- Braces the head that holds four teat cups against the nose of its carrier, one brace on each side.
- It is bolted with M4 at two points. Seen from the side, the head's bolt is 52 mm further out and 56 mm higher than the nose's bolt.
- Both faces that it lies on are in one plane, 21 mm from the carrier's middle.
- A cup shell, 44 mm in diameter, slides up and down beside it. Its axis is 48 mm from the carrier's middle, so only 5 mm is free.
- Load: up to about 500 N along the line between the bolts, as pull or push, when a cow treads on the cups.
- Manure, milk and washing.
- Quantity: 40 a year.

Two bolts in one plane and a load along the line between them call for a flat link. The passing cup decides the thickness: 2 mm sheet leaves 3 mm of the 5 mm free.

The question is then whether such a thin link buckles. The bolts are 76.4 mm apart. At 15 mm wide and 2 mm thick, a pinned link of stainless steel buckles at about 3.3 kN, well above 500 N. In tension the weakest place is a bolt hole, where 10.5 mm of width remains: 500 / (10.5 × 2) = 24 MPa.

The ends are round about the 4.5 mm holes, so no corner sticks out toward the cup or a teat. Laser cutting gives the whole shape, and tumbling removes the burrs. Stainless 304 stands washing without a coating that the cup could rub off.

CAD program (build123d, mm):

```python
"""Cup stay."""

import math
from build123d import *

def polar(length, angle):
    return Vector(length * math.cos(math.radians(angle)), length * math.sin(math.radians(angle)))


def heading(vector):
    return math.degrees(math.atan2(vector.Y, vector.X))


CLEAR = {3: 3.4, 4: 4.5, 5: 5.5, 6: 6.6, 8: 9}
STRUT_T = 2
STAY_W, STAY_ENDS = 15, [Vector(-400, 240), Vector(-348, 184)]
CUT = Mode.SUBTRACT


def hull(*circles):
    """A face like a belt round circles (x, y, radius), counter-clockwise; a negative radius is a hollow."""
    normals = []
    for a, b in zip(circles, circles[1:] + circles[:1]):
        step = Vector(b[:2]) - Vector(a[:2])
        normals.append(heading(step) - math.degrees(math.acos((a[2] - b[2]) / step.length)))
    ends = []
    for (x, y, radius), arrive, leave in zip(circles, normals[-1:] + normals[:-1], normals):
        turn = (leave - arrive) % 360 - (360 if radius < 0 else 0)
        first, crown, last = (Vector(x, y) + polar(radius, arrive + turn * part) for part in (0, 0.5, 1))
        ends.append((first, crown if radius else None, last))
    return closed(ends)


def closed(ends):
    edges = []
    for (first, crown, last), following in zip(ends, ends[1:] + ends[:1]):
        if crown is not None:
            edges.append(Edge.make_three_point_arc(first, crown, last))
        if (following[0] - last).length > 1e-6:
            edges.append(Edge.make_line(last, following[0]))
    face = Face(Wire(edges))
    return face if face.normal_at().Z > 0 else -face


def holes(points, d):
    with Locations(*points):
        Circle(d / 2, mode=CUT)


length = (STAY_ENDS[1] - STAY_ENDS[0]).length
with BuildPart() as stay:
    with BuildSketch():
        add(hull((0, 0, STAY_W / 2), (length, 0, STAY_W / 2)))
        holes([(0, 0), (length, 0)], CLEAR[4])
    extrude(amount=STRUT_T)

result = stay.part
```
